- Forms the pin of a joint between two flat links, and keeps the outer link from coming off. Six per robot, 6,000 a year.
- Datum: the face of the inner link, which this part is clamped against by an M3 button-head screw on the joint's axis, or at one joint by the screw's nut. The part must not turn on that link.
- Outer link: carries a flanged plastic bush that lies from 0 to 4 mm above the datum, with a bore of 6.02 to 6.07 mm. It must swing freely however hard the screw is tightened.
- Load: 18 N across the joint, 90 N if a drive jams.
- Dry, indoors, without oil. The outside is in full view.

Tightening must not pinch the bush, so the screw's force has to pass through the pin itself. The journal is 4.2 mm long against the bush's 4 mm. It seats on the inner link and leaves 0.2 mm of end play.

Its diameter is 5.95 mm, which gives 0.07 to 0.12 mm of clearance in the bush. At 18 N the pressure is 18 / (5.95 x 4) = 0.8 MPa, light work for dry plastic.

Journal and disc are one piece, turned from stainless 303 bar. The steel needs no coating that would alter the fit, and the journal gets a finishing pass. The disc is 16 mm across and 2 mm thick, far wider than the bush's bore, so the link can't slip off. A dish 10 mm wide and 1 mm deep lets the screw's head or nut sit lower. The 3.2 mm bore keeps the journal close to the screw's axis.

The model, in CadQuery:

```python
"""Pivot cap."""

import cadquery as cq

M3_PIVOT_HOLE = 3.2  # close clearance: it sets the links' lengths
BUSH_L = 4
JOURNAL_D, END_PLAY = 5.95, 0.2
CAP_D = 16
CAP_T = 2
DISH_D = 10
DISH = 1
JOURNAL_L = BUSH_L + END_PLAY
EDGE = 0.3
d = CAP_D
dish_d = DISH_D
bore = M3_PIVOT_HOLE
journal = JOURNAL_L

disc = (
    cq.Workplane("XY")
    .circle(JOURNAL_D / 2)
    .extrude(journal)
    .faces(">Z")
    .workplane()
    .circle(d / 2)
    .extrude(CAP_T)
    .edges("<Z or >Z")
    .chamfer(EDGE)
    .faces(">Z")
    .workplane()
    .cboreHole(bore, dish_d, DISH)
)

result = disc
```
